This part carries a palletizing robot's arm and turns about a vertical axis. Measure from that axis and from the reducer flange beneath it, which has a 480 mm pilot and 24 M12 screws on a 518 mm circle. Motor 1 stands shaft down, 165 mm from the axis with its flange 120 mm up (114.3 mm spigot, four M12 on 200 mm). The level shoulder axis lies 320 mm forward and 490 mm up. Its reducer seats 132 mm to the left (284 mm pilot, twenty M12 on 314 mm), and a motor with the same flange as motor 1 seats at 40 mm left, facing right. Shoulder torque peaks at 12.25 kNm. Two balancer brackets stand 185 mm back and 134 mm up, 71 and 419 mm left, and pull with 27 kN together. A stop block hangs 350 mm behind the axis. The arm swings from 65° back to 85° forward of upright, and just past either end its 44 mm stop pin, 207 mm from the shoulder axis, must meet a stop that carries a damper, 25 mm high on an M12 stud. A fixed guard tube, 110 mm across, rises on the vertical axis to 111 mm with the cables inside, and a 110 × 130 mm seal round it keeps the oil in. Gears run in oil, two circuit boards need a dust-tight place, and 300 are built a year.

Everything here must stay aligned under load, so one casting holds both reducers, both motors and the balancer. Ductile iron takes the shocks of the stops, and sand cores form the inner rooms at a pattern cost that 300 a year can bear. It is cast on its reducer face and bored from four sides.

A round deck covers the lower reducer and encloses the gears in oil. From it a hollow column leans forward to the shoulder ring. Its walls are 20 mm thick measured level, which leaves about 17 mm square to the sloping front. Windows in the column support its core.

The far balancer bracket stands beyond the deck, so an outrigger reaches 454 mm to the left. A tail at the back does the same for the stop block. Both grow out of the deck at nearly its full depth, which saves two bolted joints in the path of these loads.

On the right front a walled recess of 200 × 240 mm takes the boards. Its rim is milled for a gasket. The frame's mating faces are cast with 3 mm of stock. So is the seal's mouth on top of the deck: a lip 135 mm across rises 3 mm there, because a mouth cast level with the deck would have no stock and would not clean up. A cut 136 mm across takes the lip off, flush with the deck.

CAD program (build123d, mm):

```python
"""Turning frame. The origin lies on the vertical axis, 290 below the reducer flange; +x is left, -y forward and +z up."""

import math
from functools import cache
from typing import NamedTuple
from build123d import *

LEFT, RIGHT, BACK, FRONT, UP, DOWN = (1, 0, 0), (-1, 0, 0), (0, 1, 0), (0, -1, 0), (0, 0, 1), (0, 0, -1)
PITCH = {3: 0.5, 4: 0.7, 5: 0.8, 6: 1, 8: 1.25, 10: 1.5, 12: 1.75, 16: 2, 20: 2.5, 24: 3}
CLEARANCE = {3: 3.4, 4: 4.5, 5: 5.5, 6: 6.6, 8: 9, 10: 11, 12: 13.5, 16: 17.5, 24: 26}
STOCK = 3  # left on castings wherever they are machined
DRAFT = 2
BACKLASH = 0.12  # off the teeth of a gear that has a reducer behind it


def facing(origin, way):
    """The plane at origin that looks along way; on an upright face its y points up."""
    across = {LEFT: BACK, RIGHT: FRONT, BACK: RIGHT, FRONT: LEFT, UP: LEFT, DOWN: LEFT}[way]
    return Plane(origin, across, way)


def polar(radius, angle, centre=(0, 0)):
    return centre[0] + radius * math.cos(math.radians(angle)), centre[1] + radius * math.sin(math.radians(angle))


def ring(diameter, count, start=None):
    """Points on a pitch circle; they straddle the x axis unless start is given."""
    return tuple(polar(diameter / 2, (180 / count if start is None else start) + 360 * k / count) for k in range(count))


def corners(across, along):
    return tuple((sx * across / 2, sy * along / 2) for sx, sy in ((1, 1), (-1, 1), (-1, -1), (1, -1)))


def shifted(plane, x=0, y=0, z=0):
    return Plane(plane.from_local_coords((x, y, z)), plane.x_dir, plane.z_dir)


class Seat(NamedTuple):
    """A round machined face: all that stands on plane is taken off, round a cored hole or a boss."""
    name: str
    plane: Plane
    d: float
    hole: float = 0
    high: float = STOCK
    boss: float = 0


class Flat(NamedTuple):
    """An oblong machined face, centred on plane."""
    name: str
    plane: Plane
    across: float
    along: float
    radius: float = 10
    high: float = STOCK


class Bore(NamedTuple):
    """A bore below plane with a lead-in, opened from a smaller hole."""
    name: str
    plane: Plane
    d: float
    depth: float
    hole: float = 0
    lead: float = 0.8


class Holes(NamedTuple):
    """Holes below plane; kind is through, blind, reamed, dowel (blind and reamed) or counterbore."""
    plane: Plane
    points: tuple
    d: float
    depth: float
    kind: str = "through"


class Taps(NamedTuple):
    """Tapped holes below plane, drilled three pitches deeper than the thread."""
    plane: Plane
    points: tuple
    m: float
    depth: float
    fine: float = 0

    @property
    def pitch(self):
        return self.fine or PITCH[self.m]


class Keyseat(NamedTuple):
    """Seat of a DIN 6885 key on the +x side of a shaft along z."""
    shaft: float
    z: float
    width: float
    height: float
    length: float
    depth: float

    @property
    def hub(self):
        """How far the keyway in the hub reaches from the axis."""
        return self.shaft / 2 - self.depth + self.height + 0.3


class Bolts(NamedTuple):
    """A screwed joint: plane is the tapped face and looks toward the heads, grip is what they clamp under their washers."""
    plane: Plane
    points: tuple
    m: int
    grip: float
    length: int
    kind: str = "ISO4762"
    washer: float = 0

    def tapped(self, depth=None):
        return Taps(self.plane, self.points, self.m, depth or self.length - self.grip - self.washer + 2 * PITCH[self.m])

    def clear(self, plane=None, sunk=0):
        return Holes((plane or self.plane).offset(self.grip + sunk), self.points, CLEARANCE[self.m], self.grip + sunk)


class Clamp(NamedTuple):
    """A cable holder whose foot stands on plane; the cable runs along the plane's y."""
    plane: Plane
    bore: float
    high: float
    side: float = 0
    screw: int = 12

    @property
    def bolts(self):
        return Bolts(self.plane, ((0, -17), (0, 17)), 5, 5, self.screw)


class Bridge(NamedTuple):
    """A plate across a hollow shaft. The plugs pass its hole, and a slit grommet then grips the cables on the axis."""
    plane: Plane
    bore: float
    hole: float
    span: float
    wide: float
    thick: float = 6

    @property
    def bolts(self):
        return Bolts(self.plane, ((-self.span / 2, 0), (self.span / 2, 0)), 6, self.thick, 16)


class Buffer(NamedTuple):
    """The face of an end stop. It lies along the radius at angle, and looks anticlockwise (way 1) or clockwise (-1)."""
    axis: Plane
    radius: float
    angle: float
    way: int

    @property
    def face(self):
        return Plane(self.axis.from_local_coords(polar(self.radius, self.angle)), LEFT, (0, *polar(self.way, self.angle + 90)))

    @property
    def tap(self):
        return Taps(self.face, ((0, 0),), 12, 20)


class Gear(NamedTuple):
    module: float
    teeth: int
    z0: float
    z1: float
    shift: float = 0
    backlash: float = BACKLASH

    @property
    def radius(self):
        return self.module * self.teeth / 2

    @property
    def tip(self):
        return self.radius + self.module * (1 + self.shift)


class Motor(NamedTuple):
    """A servo motor: the flange lies on z = 0 and the shaft points up. brake and cap are (diameter, length);
    core is the diameters of the stator pack and of the rotor; seal is the outside diameter of the shaft's lip seal."""
    name: str
    side: float
    length: float
    flange: float
    spigot: float
    circle: float
    m: int
    reach: float
    key: Keyseat
    brake: tuple
    cap: tuple
    core: tuple
    seal: float

    @property
    def overall(self):
        return self.length + self.brake[1] + self.cap[1]

    def bolts(self, plane, length):
        return Bolts(plane, ring(self.circle, 4), self.m, self.flange, length)


class Reducer(NamedTuple):
    """A two-stage cycloidal reducer: the case flange stands on z = 0, the output face lies at z = out.
    case and output are screw rings (circle, count, thread); post is (radius of its circle, diameter)."""
    name: str
    ratio: float
    d: float
    flange: float
    pilot: float
    back: float
    out: float
    carrier: float
    bore: float
    sun: float
    crank: float
    post: tuple
    case: tuple
    output: tuple

    def level(self, share):
        return round(-self.back + share * (self.back + self.out))

    def case_bolts(self, plane, length):
        return Bolts(plane, ring(*self.case[:2]), self.case[2], self.flange, length)

    def output_bolts(self, plane, grip, length):
        return Bolts(plane, ring(*self.output[:2]), self.output[2], grip, length)


def zero_mark(at, way):
    """A seat for a 4 mm gauge pin. Each axis has one on either link, and the two pins stand in one plane at its zero"""
    return Holes(facing(at, way), ((0, 0),), 4, 6, "dowel")


SHOULDER_OUT, SHOULDER_HIGH = 320, 780
MAIN_MOTOR = Motor("AC servo motor 400 V 5 kW 24 Nm, 3700 rpm at most, with oil seal, resolver and 24 V spring brake",
                   176, 150, 16, 114.3, 200, 12, 55, Keyseat(35, 38, 10, 8, 28, 5), (156, 55), (124, 45), (141, 81), 47)
SHOULDER_MOTOR = MAIN_MOTOR._replace(name="AC servo motor 400 V 6 kW 29 Nm, 3700 rpm at most, with oil seal, resolver and 24 V spring brake", length=180)
SWING = Reducer("hollow two-stage cycloidal reducer 4900 Nm 45:1 with centre gear", 45,
                550, 35, 480, 40, 115, 400, 138, 134, 132, (160, 44), (518, 24, 12), (300, 12, 16))
SHOULDER = Reducer("two-stage cycloidal reducer 4900 Nm 240:1", 240,
                   340, 30, 284, 55, 58, 240, 56, 24, 65, (98, 28), (314, 20, 12), (190, 12, 16))
SHEET = 3
GASKET = 1.6
DECK = 290  # underside of the turning frame
SWING_PLAY = 0.3  # on the diameter, round the lower reducer's pilot
SWING_FACE = facing((0, 0, DECK), DOWN)
SWING_CASE_BOLTS = SWING.case_bolts(SWING_FACE, 55)
STOP_CIRCLE = 350
DECK_TOP, HUMP_TOP = 346, 402
FRAME_DECK = [(0, DECK - STOCK), (336, DECK - STOCK), (334, 318, 5), (322, 320, 4), (320, DECK_TOP, 12), (246, DECK_TOP, 12), (232, HUMP_TOP, 18),
              (67.5, HUMP_TOP), (67, HUMP_TOP + STOCK), (0, HUMP_TOP + STOCK)]  # the lip is stock for the seal's mouth
GEAR_ROOM = [(0, 230), (234, 230), (237, DECK - STOCK), (237, 334), (207, 334, 4), (205, 380, 10), (58, 380), (58, 450), (0, 450)]
OUTRIGGER, TAIL = (20, 454, 93, 277), (-56, 56, 280, 384)
COLUMN = [(330, -125, 170, -262, -120, 50), (430, -85, 140, -290, -128, 44), (530, -65, 128, -345, -145, 40),
          (650, -58, 126, -420, -175, 36), (770, -54, 124, -445, -195, 34)]  # z, x0, x1, y0, y1, corner
COLUMN_WALL = 20
OUTPUT_SIDE = 190  # output face of the shoulder reducer, left of the vertical axis
SHOULDER_AXIS = facing((0, -SHOULDER_OUT, SHOULDER_HIGH), LEFT)
SHOULDER_FACE = SHOULDER_AXIS.offset(OUTPUT_SIDE - SHOULDER.out)
SHOULDER_MOTOR_FACE = facing((40, -SHOULDER_OUT, SHOULDER_HIGH), RIGHT)
SHOULDER_HEAD = [(0, -70), (136, -70, 8), (141, 56, 14), (172, 84, 12), (172, 135), (0, 135)]
SHOULDER_ROOM = [(0, -120), (127, -120), (124, 37), (54, 37), (54, 74), (139, 74), (139, 190), (0, 190)]
SHOULDER_CASE_BOLTS = SHOULDER.case_bolts(SHOULDER_FACE, 50)
SHOULDER_MOTOR_BOLTS = SHOULDER_MOTOR.bolts(SHOULDER_MOTOR_FACE, 30)
SWING_PINION, CENTRE_GEAR = Gear(2.5, 24, 24, 55), Gear(2.5, 108, -86, -62)
SWING_MOTOR_ANGLE = 120
SWING_MOTOR_FACE = Plane((*polar(SWING_PINION.radius + CENTRE_GEAR.radius, SWING_MOTOR_ANGLE), HUMP_TOP + 8), (*polar(1, SWING_MOTOR_ANGLE + 90), 0), UP)
SWING_MOTOR_BOLTS = MAIN_MOTOR.bolts(SWING_MOTOR_FACE, 30)
RECESS_TOP, RECESS_FLOOR = facing((-324, -100, 470), UP), facing((-324, -100, DECK_TOP), UP)  # board recess
RECESS, RECESS_WALL = (200, 240), 16
RECESS_SEAT = Flat("gasket face", RECESS_TOP, *(v + 3 * RECESS_WALL for v in RECESS))
RECESS_ENTRY, RECESS_ENTRY_D = facing((-224, -60, 432), LEFT), 44
LID_BOLTS = Bolts(RECESS_TOP, corners(216, 166) + corners(84, 256) + ring(216, 2, 0), 6, SHEET + GASKET, 16)
MEASURE_HOLES = corners(100, 80)
MEASURE_PLACE = (-20, 55)
BALANCER_SIDE = 245
BALANCER_BACK = 185
BRACKET_SEAT, BRACKET_THICK, BRACKET_GAP, BRACKET_FOOT = 424, 44, 152, 34
BRACKET_FEET = ((0, -58), (0, 58))
BRACKET_SIDES = [BALANCER_SIDE + side * (BRACKET_GAP + BRACKET_THICK / 2) for side in (1, -1)]
BRACKET_BOLTS = Bolts(facing((0, BALANCER_BACK, BRACKET_SEAT), UP), tuple((x, y) for x in BRACKET_SIDES for _, y in BRACKET_FEET), 16, BRACKET_FOOT, 60)
BRACKET_SEATS = [facing((x, BALANCER_BACK, BRACKET_SEAT), UP) for x in BRACKET_SIDES]
STOP_BLOCK = (60, 40, 35)
STOP_BOLTS = Bolts(facing((0, STOP_CIRCLE, DECK), DOWN), ((-15, 0), (15, 0)), 16, STOP_BLOCK[2], 60)
HEAD_BOSS, DRAIN_ANGLE = 180, 215  # the drain's boss on the shoulder ring, from its axis
HEAD_RING = SHOULDER_AXIS.offset(104)
DRAIN_BOSS = Plane(HEAD_RING.from_local_coords(polar(HEAD_BOSS, DRAIN_ANGLE)), LEFT, (0, *polar(1, DRAIN_ANGLE)))
SHOULDER_BUFFERS = [Buffer(HEAD_RING, 201, 189, -1), Buffer(HEAD_RING, 201, 11, 1)]
STOP_LUG, STOP_LUG_WIDE = [(158, 0), (229, 0, 6), (229, 32, 10), (158, 50)], 52  # along the radius, behind the face
SWING_PLUGS = Taps(Plane.XY.offset(HUMP_TOP), ((150, 75), (-140, -95)), 16, 27, 1.5)  # one to fill, one to let the air out
SHOULDER_PLUGS = [Taps(DRAIN_BOSS, ((0, 0),), 16, 43, 1.5), Taps(SHOULDER_MOTOR_FACE, ((0, 108),), 16, 40, 1.5)]  # drain and filler
BRIDGE_RISE = 320
BRIDGE_ANGLE = 30
SWING_BRIDGE = Bridge(Plane((0, 0, HUMP_TOP + BRIDGE_RISE), (*polar(1, BRIDGE_ANGLE), 0), UP), 33, 70, 160, 140)
GUARD_SEAL_D = 130
BRIDGE_POST_TAPS = Taps(SWING_BRIDGE.plane.offset(-BRIDGE_RISE), SWING_BRIDGE.bolts.points, 8, 14)
PACK_CLAMP = Clamp(Plane((175, -55, HUMP_TOP), (*polar(1, -105), 0), UP), 28, 34)
DRESS_CLAMP = Clamp(facing((345, BALANCER_BACK, DECK_TOP), UP), 40, 34)
DECK_TIES = Holes(facing((0, 0, DECK_TOP), UP), tuple(polar(304, a) for a in (-45, -10, 65, 115, 150, 240)), 9, 60)  # for the fixture
COLUMN_VENTS = ((-300, 545), (-205, 600), (-335, 595), (-265, 590))
COLUMN_TIES = [Holes(facing((130, 0, 0), LEFT), COLUMN_VENTS, 9, 100), Holes(facing((-70, 0, 0), RIGHT), tuple((-y, z) for y, z in COLUMN_VENTS), 9, 100)]
FRAME_CUTS = [
    Seat("reducer face", SWING_FACE, 580, 470),
    Flat("stop block seat", shifted(STOP_BOLTS.plane, 0, -8), 124, 70, 5, 2 * STOCK),
    Bore("reducer pilot", SWING_FACE, SWING.pilot + SWING_PLAY, SWING.back + 2, SWING.pilot - 2 * STOCK),
    Flat("motor face", SWING_MOTOR_FACE, 190, 190),
    Bore("motor pilot", SWING_MOTOR_FACE, MAIN_MOTOR.spigot, 8, 108),
    Seat("seal mouth", facing((0, 0, HUMP_TOP), UP), 136, 112), Bore("seal seat", facing((0, 0, HUMP_TOP), UP), GUARD_SEAL_D, 12, 116),
    RECESS_SEAT,
    *[Flat("bracket seat", seat, 62, 176) for seat in BRACKET_SEATS],
    Seat("reducer face", SHOULDER_FACE, 350, 274),
    Bore("reducer pilot", SHOULDER_FACE, SHOULDER.pilot, SHOULDER.back + 1, SHOULDER.pilot - 2 * STOCK),
    Seat("motor face", SHOULDER_MOTOR_FACE, 240, 104),
    Bore("motor pilot", SHOULDER_MOTOR_FACE, SHOULDER_MOTOR.spigot, 8, 108),
    SWING_CASE_BOLTS.tapped(), SWING_MOTOR_BOLTS.tapped(), SHOULDER_CASE_BOLTS.tapped(), SHOULDER_MOTOR_BOLTS.tapped(),
    BRACKET_BOLTS.tapped(), STOP_BOLTS.tapped(), LID_BOLTS.tapped(),
    BRIDGE_POST_TAPS, PACK_CLAMP.bolts.tapped(), DRESS_CLAMP.bolts.tapped(),
    Taps(shifted(RECESS_FLOOR, *MEASURE_PLACE), MEASURE_HOLES, 3, 8),
    SWING_PLUGS, *SHOULDER_PLUGS,
    *[buffer.tap for buffer in SHOULDER_BUFFERS],
    zero_mark((0, -335, 302), FRONT), zero_mark((124, -SHOULDER_OUT - 172, SHOULDER_HIGH), FRONT),
]


def outline(points):
    """A face through points (x, y) or (x, y, corner radius), looking up."""
    if sum(a[0] * b[1] - b[0] * a[1] for a, b in zip(points, [*points[1:], points[0]])) < 0:
        points = points[::-1]
    face = Face(Wire.make_polygon([p[:2] for p in points]))
    for x, y, radius in (p for p in points if len(p) == 3):
        face = face.fillet_2d(radius, [face.vertices().sort_by_distance((x, y, 0))[0]])
    return face


def oblong(x0, x1, y0, y1, radius=0):
    return outline([(x, y, radius)[:3 if radius else 2] for x, y in ((x0, y0), (x1, y0), (x1, y1), (x0, y1))])


def centred(across, along, radius=0):
    return oblong(-across / 2, across / 2, -along / 2, along / 2, radius)


def disc(d, x=0, y=0):
    return Pos(x, y) * Face(Wire.make_circle(d / 2))


def pad(face, z0, z1, plane=Plane.XY, taper=0, mode=Mode.ADD):
    """Extrudes face from z0 to z1 along the plane's normal."""
    start = plane.offset(z0) * face
    return extrude(start if z1 > z0 else -start, abs(z1 - z0), taper=taper, mode=mode)


def spun(profile, plane=Plane.XY, mode=Mode.ADD):
    """Revolves a profile of (radius, z) about the plane's normal."""
    return revolve(Plane(plane.origin, plane.x_dir, -plane.y_dir) * outline(profile), Axis(plane.origin, plane.z_dir), mode=mode)


def sleeve(inside, outside, z0, z1):
    return [(inside / 2, z0), (outside / 2, z0), (outside / 2, z1), (inside / 2, z1)]


def block(face, z0, z1, plane=Plane.XY, taper=DRAFT, edge=6):
    """A drafted boss whose far edge is rounded."""
    with BuildPart() as boss:
        pad(face, z0, z1, taper=taper)
        fillet(boss.faces().sort_by(Axis.Z)[-1 if z1 > z0 else 0].edges(), edge)
    return plane * boss.part


def hole_profile(cut):
    """Half the section of what a cut takes away."""
    if isinstance(cut, Seat):
        return sleeve(cut.boss, cut.d, 0, cut.high + 0.5)
    if isinstance(cut, Taps):
        core, end = (cut.m - cut.pitch) / 2, -cut.depth - 3 * cut.pitch
        return [(0, 0.5), (cut.m / 2, 0.5), (cut.m / 2, -cut.depth), (core, -cut.depth), (core, end), (0, end - 0.6 * core)]
    r = cut.d / 2
    if isinstance(cut, Bore):
        return [(0, 0.5), (r + cut.lead, 0.5), *([(r + cut.lead, 0), (r, -cut.lead)] if cut.lead else []), (r, -cut.depth), (0, -cut.depth)]
    point, past = 0.6 * r * (cut.kind in ("blind", "dowel")), 0.5 * (cut.kind in ("through", "reamed"))
    return [(0, 0.5), (r, 0.5), (r, -cut.depth - past), (0, -cut.depth - past - point)]


def machine(*cuts):
    """Takes faces, bores and holes out of the part that is being built."""
    tools = []
    for cut in cuts:
        if isinstance(cut, Flat):
            tool = Solid.extrude(centred(cut.across, cut.along, cut.radius), (0, 0, cut.high + 0.5))
        else:
            tool = Solid.revolve(Plane.XZ * outline(hole_profile(cut)), 360, Axis.Z)
        tools += [cut.plane * Pos(x, y) * tool for x, y in (cut.points if isinstance(cut, (Holes, Taps)) else [(0, 0)])]
    if tools:
        add(tools, mode=Mode.SUBTRACT)


def casting(skin, room, *cuts):
    with BuildPart() as piece:
        add(skin)
        add(room, mode=Mode.SUBTRACT)
        machine(*cuts)
    return piece.part


def column(wall=0):
    return Solid.make_loft([(Pos(0, 0, z) * oblong(x0 + wall, x1 - wall, y0 + wall, y1 - wall, corner - wall)).outer_wire()
                            for z, x0, x1, y0, y1, corner in COLUMN])


@cache
def frame_skin():
    under = DECK - STOCK
    with BuildPart() as skin:
        spun(FRAME_DECK)
        add(block(oblong(*OUTRIGGER, 20), under, DECK_TOP, edge=4))
        add(block(oblong(*TAIL, 24), under, DECK_TOP - 8))
        add(block(centred(196, 196, 24), under - SWING_MOTOR_FACE.origin.Z, STOCK, SWING_MOTOR_FACE, edge=2))
        pad(centred(*(v + 2 * RECESS_WALL + 6 for v in RECESS), 30), under - RECESS_TOP.origin.Z, STOCK, RECESS_TOP, 1)
        for seat in BRACKET_SEATS:
            add(block(centred(56, 170, 12), DECK_TOP - 6 - BRACKET_SEAT, STOCK, seat, edge=2))
        add(column())
        spun(SHOULDER_HEAD, SHOULDER_AXIS)
        add(block(disc(48), -20, 0, DRAIN_BOSS, 8, 2))
        for buffer in SHOULDER_BUFFERS:
            lug = outline([(out, -buffer.way * behind, *corner) for out, behind, *corner in STOP_LUG])
            pad(Rot(0, 0, buffer.angle) * lug, -STOP_LUG_WIDE / 2, STOP_LUG_WIDE / 2, buffer.axis)
    return skin.part


@cache
def frame_room():
    with BuildPart() as room:
        add(column(COLUMN_WALL))
        pad(centred(1000, 1200), HUMP_TOP + 2, 700, mode=Mode.INTERSECT)
        spun([(r + 2 * bool(r), z) for r, z, *_ in SHOULDER_HEAD], SHOULDER_AXIS, Mode.SUBTRACT)
        pad(centred(84, 120, 40), 0, 170, facing((0, -232, 510), RIGHT))
        pad(centred(90, 110, 40), 0, 130, facing((32, -200, 520), BACK))
        spun(GEAR_ROOM)
        spun(SHOULDER_ROOM, SHOULDER_AXIS)
        pad(disc(26, *polar(136, DRAIN_ANGLE)), 73, 113, SHOULDER_AXIS)  # leads the oil past the reducer to the drain
        spun([(0, -80), (68, -80), (68, -26, 6), (54, -26), (54, 45), (0, 45)], SWING_MOTOR_FACE)
        pad(centred(*RECESS, 14), 0, 170, RECESS_FLOOR)
        pad(disc(RECESS_ENTRY_D), -10, 24, RECESS_ENTRY)
        pad(shifted(Plane.XY, *tuple(RECESS_TOP.origin)[:2]) * centred(*RECESS, 14) - disc(600), DECK - 40, DECK_TOP - 16)
    return room.part


result = casting(frame_skin(), frame_room(), DECK_TIES, *COLUMN_TIES, *FRAME_CUTS)
```
